Three uprights hold the top rail of a transparent guard at the back of a cutting machine. They are fixed for good to a steel cable channel, 57.15 deep and 38.1 high. Take the lower back edge of this channel as the datum. The rail is a small steel angle whose back is in line with the channel's back, and whose top is 370 up. Two panes, 6 thick, lie against the backs of channel and rail. One upright stands between them, where the gap is 16.7 wide, and one at each outer end, where there is 8.35 of room beside the pane. The panes need about 2 mm to grow. Someone may lean on the rail with 200 N at one upright, pushing it backward or forward. The machine is indoors, and we build 60 a year, so 180 uprights.

Only 8.35 mm is free at the outer ends, but there is plenty of depth behind the channel. So the upright is a plate set on edge. S235, 6.35 thick, leaves 2 mm for the outer pane ends to grow, and about 5 at the middle.

A push at the rail bends it most low down, so it is 14 deep at the top and about 31 where it leaves the channel. With 200 N at 370 up, the highest stress in the free part is 200 x 272 / (6.35 x 28²/6) = 66 MPa, some way above the channel, and it is nearly the same down to the channel's top. The most stressed spot is lower, at the channel's lower back edge, where the post turns into a foot only 16 deep. Alone, the foot would see 200 x 378 / (6.35 x 16²/6) = 279 MPa there, more than the 235 at which S235 yields. Welded right up to that edge both under the channel and on its back, it works together with the channel's 4 mm floor. With a 30 mm wide strip of that floor the section modulus is about 580 mm³, and the stress 200 x 373 / 580 = 129 MPa, which holds. The floor takes its share at the edge only through the weld on the channel's back; with a weld underneath alone, the foot would still see the 279 MPa there. So neither the weld under the channel nor the one up its back may stop short of the edge.

The foot hooks under the channel by its full 57 mm depth. This sets the post's height by contact and gives welds on two faces instead of one. The rear corners are rounded. All of it is one laser-cut outline, the same for all three posts.

The model, in CadQuery:

```python
"""Pane post, drawn from the side: X points backward, Y up, and Z is the plate's thickness.

The datum, the channel's lower back edge, lies at X 390.35, Y 1000.
"""

import cadquery as cq


def box_tube(w, h, wall):
    return {"type": "box", "w": w, "h": h, "wall": wall, "r": 2 * wall}


T6 = 6.35
THROAT = 130
MAIN_BEAM = box_tube(203.2, 152.4, 6.35)
MAIN_BACK = THROAT + MAIN_BEAM["w"]
REAR_PANE_TOP = 1370
TROUGH = {"type": "channel", "w": 57.15, "h": 38.1, "wall": 4}
UPPER_TROUGH_Z = 1000


def outline_plate(points, thickness):
    """A polygonal plate; a third number rounds its corner."""
    plate = cq.Workplane("XY").polyline([p[:2] for p in points]).close().extrude(thickness)
    for p in points:
        if len(p) > 2:
            corner = cq.selectors.NearestToPointSelector((p[0], p[1], thickness / 2))
            plate = plate.edges("|Z").edges(corner).fillet(p[2])
    return plate


back, low = MAIN_BACK + TROUGH["w"], UPPER_TROUGH_Z - 16
post = outline_plate(
    [
        (MAIN_BACK, UPPER_TROUGH_Z),
        (MAIN_BACK, low),
        (back + 8, low, 10),
        (back + 32, low + 36, 20),
        (back + 14, REAR_PANE_TOP, 5),
        (back, REAR_PANE_TOP),
        (back, UPPER_TROUGH_Z),
    ],
    T6,
)

result = post
```
